- Holds the adsorbent that dries and cleans the SF6 in one breaker pole. It hangs from the underside of the pole's cap.
- Datum: that flat underside, depths counted downward, on the pole's axis.
- Contents: a ring-shaped bag of molecular sieve, 100 g, 71.6 mm outside, 17 mm inside and 38 mm high. Gas must reach it.
- Centre: an M8 thread in the cap, and a tubular post 16 mm outside and 38 mm long that stands against the cap. The M8 screw's head is 8 mm high.
- Room: a tube of 94 mm bore round it. A contact stud ends 58 mm below the datum.
- Hot gas from the arc leaves through six 20 mm holes in that tube, centred 50 mm down.
- The bag must stay put through 3,000 switching shocks.
- Yearly need: 600.

The cap already closes the top, so the container is only a cup, drawn up against it by one screw. It is turned from aluminium bar and pierced.

Its inside is 72 mm across and 38 mm deep, which just takes the bag. With a floor of 4 mm it is 42 mm high. The rim and the post then meet the cap together, and the post takes the screw's pull, which would otherwise bow the floor.

The outside is 76 mm, with a wall of 2 mm. That leaves 9 mm all round in the tube for gas to pass. The screw's head ends 50 mm down, 8 mm above the contact stud.

Gas enters through 20 holes of 2.5 mm in the floor, eight on a 34 mm circle and twelve on 56 mm. The centre hole of 9 mm passes the screw. The lower edge is rounded by 3 mm.

The part in FreeCAD (millimetres):

```python
"""Canister. A pierced cup of molecular sieve, drawn up against the cap by one screw through a post.

Z = 0 is the underside of its floor, 42 below the cap's underside; Z points up to the cap."""

import math
import FreeCAD as App
import Part
from FreeCAD import Vector


def polar(radius, angle):
    return radius * math.cos(math.radians(angle)), radius * math.sin(math.radians(angle))


def bolt_circle(diameter, count, start=0):
    return [polar(diameter / 2, start + 360 * k / count) for k in range(count)]


CANISTER_D, CANISTER_H, CANISTER_FLOOR, SIEVE_HOLE, SIEVE_HOLES = 76, 42, 4, 2.5, bolt_circle(34, 8) + bolt_circle(56, 12)
CLEARANCE = {4: 4.5, 5: 5.5, 6: 6.6, 8: 9, 10: 11, 12: 13.5, 16: 17.5}
CENTRE = [(0, 0)]


def rounded_cylinder(radius, start, end, fillet):
    """An upright cylinder with its bottom edge rounded."""
    cylinder = Part.makeCylinder(radius, end - start, Vector(0, 0, start))
    bottom = [e for e in cylinder.Edges if abs(e.CenterOfMass.z - start) < 0.001]
    return cylinder.makeFillet(fillet, bottom)


def bore(diameter, start, end, at=CENTRE):
    return [Part.makeCylinder(diameter / 2, end - start, Vector(x, y, start)) for x, y in at]


rim = CANISTER_D / 2
piece = rounded_cylinder(rim, 0, CANISTER_H, 3)
piece = piece.cut(rounded_cylinder(rim - 2, CANISTER_FLOOR, CANISTER_H, 1))
piece = piece.cut(bore(CLEARANCE[8], 0, CANISTER_FLOOR) + bore(SIEVE_HOLE, 0, CANISTER_FLOOR, SIEVE_HOLES))

result = piece
Part.show(result)
```
